- Job: caps a robot's fixed base under the turning turret, and holds the end stop and the tops of the drum covers.
- Datum: vertical axis and the base's top face; 0° is the rear.
- Base: eight M8 threads on Ø252 from 22.5°; 8 mm dowel at 90°, radius 126.
- Reducer flange in the middle: Ø222, 18 high.
- Drum covers: inside Ø392, top edge at -0.5; M4 screws at height -8, at ±36°, ±54° and ±169°.
- Stop: plinth 25 × 50, centred at radius 163.5, 180°; four M8 screws from below, 34 and 49 each side.
- Turret: a rib sweeps 26 above the datum inside radius 177; the disc, Ø378, turns at 40.
- On top: pads 8 thick, with M4 screws at radius 197.5, at ±10°, ±28°, 184° and 192°.
- Rear bridge: 8 mm dowel at height 15, radius 205.
- Load: 26 kN sideways at the stop, rarely.
- Water may get in. 300 a year.

The ring has to join many neighbours at different heights, so I cast it in grey iron and turn it all over. A 10 mm web lies on the base. Its 222.1 mm bore centres on the reducer's flange. Above the web the ring is dished to Ø376, so the rib passes inside a rim that rises to 29 mm and takes the pads' threads. A skirt of Ø391.9 hangs 14 mm down behind the drum covers and takes their screws.

The stop's plinth passes through a milled window of 37 × 50.2 mm, with four M8 threads beside it. A run-in turns the ring with 26 kN × 0.1635 m = 4.25 kN m. Eight M8 screws at 30 kN would hold about 8 × 30 × 0.12 × 0.126 = 3.6 kN m by friction if they had only this turn to bear. But the same 26 kN also pushes the ring sideways, against 8 × 30 × 0.12 = 28.8 kN of friction, and the screws can't hold both. The ring may slip and bend the dowel until its bore meets the reducer's flange, 0.05 mm away. Until then the dowel may have to hold the whole push besides the last 0.6 kN m, or 5 kN: some 26 kN in all, or 520 N/mm² in shear, which is too much for an unhardened pin. So the joint as drawn doesn't bear the stop's load. It needs two hardened 8 mm dowels, the second at 270° in both ring and base. Even without friction each then takes 26 / 2 = 13 kN of the push and, square to it, 4.25 / 0.252 = 17 kN of the turn. Together that is 21 kN, or 420 N/mm², about half of what shears a hardened dowel. This joint should be inspected after a run-in. Two 8 mm holes drain the dish.

The part in build123d (millimetres):

```python
"""Top ring. Z counts from the base's underside, so the brief's datum, the base's top face, lies at z = 270; +X is the rear."""

from math import atan2, cos, degrees, hypot, radians, sin
from typing import NamedTuple
from build123d import *

HERE, FLIP = Location(), Rot(180, 0, 0)
ACROSS_X = Plane.YZ.location
PITCH = {3: 0.5, 4: 0.7, 5: 0.8, 6: 1, 8: 1.25, 10: 1.5, 12: 1, 20: 1.5}
CLEARANCE = {3: 3.4, 4: 4.5, 5: 5.5, 6: 6.6, 8: 9, 16: 18}
COUNTERBORE = {3: 6, 4: 8, 5: 9.5, 6: 11, 8: 14}
EDGE = 0.5
DOWELS = {3: 16, 4: 12, 6: 16, 8: 20}  # the length of a dowel or locating pin by its diameter


def polar(radius, angle):
    return radius * cos(radians(angle)), radius * sin(radians(angle))


def ring(circle, count, first=0):
    """Evenly spaced spots on a pitch circle."""
    return [polar(circle / 2, first + 360 * k / count) for k in range(count)]


def between(spots, *numbers):
    """Spots on a ring of screws, each midway from that screw to the next."""
    return [tuple((Vector(spots[k]) + Vector(spots[k + 1])).normalized() * hypot(*spots[k]))[:2] for k in numbers]


def grid(xs, ys):
    return [(x, y) for x in xs for y in ys]


def up(z):
    return Pos(0, 0, z)


def both(size, about=0):
    return about - size, about + size


class Holes(NamedTuple):
    """Equal holes along a frame's Z, from mouth to end. Threads are drawn at their major diameter."""

    kind: str
    d: float
    spots: list
    mouth: float
    end: float
    frame: Location = HERE
    through: bool = False
    head: tuple = ()  # a counterbore (diameter, depth) or a countersink (diameter,)

    def places(self):
        return [self.frame * Pos(x, y, self.mouth) * (HERE if self.end < self.mouth else FLIP) for x, y in self.spots]

    def profile(self):
        depth = abs(self.end - self.mouth)
        line = [(self.d, 0), (self.d, -depth)]
        if len(self.head) == 2:
            line[:1] = [(self.head[0], 0), (self.head[0], -self.head[1]), (self.d, -self.head[1])]
        elif self.head:
            line[:1] = [(self.head[0], 0), (self.d, (self.d - self.head[0]) / 2)]
        if self.kind == "tapped" and not self.through:
            line += [(self.d - PITCH[self.d], -depth), (self.d - PITCH[self.d], -depth - 3 * PITCH[self.d])]
        if self.kind == "reamed" and not self.through:
            line += [(self.d - 0.2, -depth), (0, -depth - 0.3 * self.d)]
        return line


def tapped(m, spots, mouth, end, frame=HERE, through=False):
    return Holes("tapped", m, spots, mouth, end, frame, through)


def passing(m, spots, mouth, end, frame=HERE, sunk=0, cone=False):
    """Clearance holes for screws, plain, counterbored or countersunk."""
    head = (COUNTERBORE[m], sunk) if sunk else (2.25 * m,) if cone else ()
    return Holes("drilled", CLEARANCE[m], spots, mouth, end, frame, True, head)


def drilled(d, spots, mouth, end, frame=HERE):
    return Holes("drilled", d, spots, mouth, end, frame, True)


def reamed(d, spots, mouth, end, frame=HERE, through=False):
    return Holes("reamed", d, spots, mouth, end, frame, through)


class Pins(NamedTuple):
    """Dowel pins across the face at height z of a frame, half in each of the two parts."""

    d: int
    spots: list
    z: float
    frame: Location = HERE

    def holes(self, side, frame=HERE, wall=0):
        """Their holes in the part on that side of the face: blind, or through so thick a wall."""
        return reamed(self.d, self.spots, self.z, self.z + side * (wall or DOWELS[self.d] / 2 + 1.5), frame * self.frame, wall > 0)

    def places(self, frame, side, centre):
        """Each pin points to that side of the face, with its X away from the centre."""
        turns = [Rot(0, 0, degrees(atan2(y - centre[1], x - centre[0]))) * (HERE if side > 0 else FLIP) for x, y in self.spots]
        return [frame * self.frame * Pos(x, y, self.z) * turn * up(-DOWELS[self.d] / 2) for (x, y), turn in zip(self.spots, turns)]


def radial(angle, height=0):
    """A frame whose Z points away from the axis at that angle."""
    return Pos(0, 0, height) * Rot(0, 0, angle) * ACROSS_X


def steps(z, *sizes, edge=EDGE, bore=False):
    """The line (diameter, z) of a stepped shaft or bore from z on; each size is (diameter, where it ends). Proud corners are chamfered."""
    way, line = -1 if bore else 1, []

    def corner(d, beside, length):
        rise = 9 if beside is None else way * (d - beside) / 2
        return 0 if not d else rise if edge and rise < 0.6 else min(edge, length / 3, rise / 2)

    ends = [None, *(d for d, _ in sizes), None]
    for k, (d, to) in enumerate(sizes):
        first, last = (corner(d, beside, to - z) for beside in (ends[k], ends[k + 2]))
        line += [(d - 2 * way * first, z), (d, z + first)] if first > 0 else [(d, z)]
        line += [(d, to - last), (d - 2 * way * last, to)] if last > 0 else [(d, to)]
        z = to
    return [(round(d, 4), round(z, 4)) for d, z in line]


class Turned(NamedTuple):
    """The outside and the bore of a round piece, as lines of (diameter, z) with z rising."""

    outside: list
    inside: list = []


def rounded(*corners):
    """A face through corners (x, y) or (x, y, radius)."""
    with BuildSketch() as sketch:
        Polygon(*[c[:2] for c in corners], align=None)
        for x, y, radius in (c for c in corners if len(c) == 3):
            fillet(sketch.vertices().sort_by_distance((x, y, 0))[0], radius)
    return sketch.sketch


def panel(xs, ys, radius=0):
    """A rectangle between two x and two y."""
    (x0, x1), (y0, y1) = sorted(xs), sorted(ys)
    return rounded(*[(*c, radius) if radius else c for c in ((x0, y0), (x1, y0), (x1, y1), (x0, y1))])


def half_section(outside, inside=()):
    """The section to revolve about Z, between two lines of (diameter, z) or (diameter, z, corner radius)."""
    inside = [p for p in inside if p[0]] if inside and not inside[0][0] and not inside[-1][0] else list(inside)
    corners = [(d / 2, *rest) for d, *rest in [*outside, *reversed(inside or [(0, outside[0][1]), (0, outside[-1][1])])]]
    return Plane.XZ * rounded(*[c for c, before in zip(corners, [corners[-1], *corners]) if c[:2] != before[:2]])


def prism(sketch, z0, z1, frame=HERE, mode=Mode.ADD):
    """Extrudes a sketch between two heights of a frame."""
    extrude(frame * Pos(0, 0, min(z0, z1)) * sketch, abs(z1 - z0), mode=mode)


def cutter(feature):
    with BuildPart() as tool:
        revolve(half_section(feature.profile()[::-1]), Axis.Z)
    return tool.part


def machine(*features):
    """Cuts holes and seats from the piece being built."""
    for feature in features:
        tool = cutter(feature)
        with Locations(*feature.places()):
            add(tool, mode=Mode.SUBTRACT)


class Cycloid(NamedTuple):
    """A cycloidal reducer with its main bearings and lip seals. Its output face lies on z = 0, the input side toward -Z."""

    name: str
    ratio: int
    flange: tuple  # diameter, seat face, free face
    body: float
    length: float
    carrier: float
    shaft: float
    case_spots: list
    carrier_spots: list
    pins: tuple  # the dowels in case and carrier
    grams: int

    def case_pins(self):
        return Pins(self.pins[0], between(self.case_spots, -1), self.flange[1])

    def output_pins(self):
        return Pins(self.pins[1], between(self.carrier_spots, 1), 0)

    def seal(self):
        """The bore of the O-ring in the output face. J1's lies inside the screws, which pass right through its carrier and so stay dry."""
        return 112 if self is J1_UNIT else self.carrier - 9


J1_UNIT = Cycloid("hollow cycloidal reducer 41:1, 490 N m, sealed at both ends", 41, (222, -30, -12), 182, 76, 150, 66, ring(204, 12, 15), ring(128, 10)[1:], (8, 8), 14600)
BASE_TOP = 270
RING_D, RING_TOP, RING_WEB, RING_DISH = 410, 299, 10, 376
RING_SPOTS, RING_DRAINS = ring(252, 8, 22.5), ring(356, 2, 90)
RING_PADS = {"rear": (0, (180, 204), 34, (*both(10), *both(28))), "front": (188, (191, 204), 7, both(4))}
PAD_SCREW_R = 197.5
PAD_SPOTS = {name: [polar(PAD_SCREW_R, middle + a) for a in angles] for name, (middle, *_, angles) in RING_PADS.items()}
RING_PINS = Pins(8, between(RING_SPOTS, 1), BASE_TOP)
DRUM_D = 396
DRUM_T = 2
REAR_SPAN = 86
DRUM_SEAT = DRUM_D / 2 - DRUM_T
DRUM_HALVES = both(90 + REAR_SPAN / 4)
REAR_SCREWS, HALF_SCREWS, DRUM_SCREW_Z = both(36), both(57.5), (38, 262)
DRUM_SCREW_ANGLES = [*REAR_SCREWS, *(middle + a for middle, a in grid(DRUM_HALVES, HALF_SCREWS))]
BOX_TOP = 275
BRIDGE_T = 20
BRIDGE_PINS = Pins(8, [(0, 0)], RING_D / 2, radial(0, BOX_TOP + BRIDGE_T / 2))
STOP_R = 163.5
STOP_FOOT = 14
STOP_PLINTH = (50, 36)
STOP_SPOTS, STOP_PLACE = grid([0], (*both(34), *both(49))), Pos(-STOP_R, 0, BASE_TOP - STOP_FOOT)
STOP_WINDOW = (-184, -147), both(STOP_PLINTH[0] / 2 + 0.1), 4
RING_SKIRT = 2 * DRUM_SEAT - 0.1, 372, BASE_TOP - 14
RING = Turned(
    steps(RING_SKIRT[2], (RING_SKIRT[0], BASE_TOP), (RING_D, RING_TOP), edge=1),
    steps(RING_SKIRT[2], (RING_SKIRT[1], BASE_TOP), (J1_UNIT.flange[0] + 0.1, BASE_TOP + RING_WEB), (RING_DISH, RING_TOP), edge=1, bore=True),
)
RING_HOLES = [
    passing(8, RING_SPOTS, BASE_TOP + RING_WEB, BASE_TOP),
    tapped(8, STOP_SPOTS, STOP_FOOT, STOP_FOOT + RING_WEB, STOP_PLACE, True),
    drilled(8, RING_DRAINS, BASE_TOP + RING_WEB, BASE_TOP),
    tapped(4, sum(PAD_SPOTS.values(), []), RING_TOP, RING_TOP - 10),
    RING_PINS.holes(1, wall=RING_WEB), BRIDGE_PINS.holes(-1),
    *[tapped(4, [(0, 0)], RING_SKIRT[0] / 2, RING_SKIRT[1] / 2 - 1, radial(a, DRUM_SCREW_Z[1]), True) for a in DRUM_SCREW_ANGLES],
]

with BuildPart() as top_ring:
    revolve(half_section(*RING), Axis.Z)
    prism(panel(*STOP_WINDOW), BASE_TOP, BASE_TOP + RING_WEB, mode=Mode.SUBTRACT)
    machine(*RING_HOLES)

result = top_ring.part
```
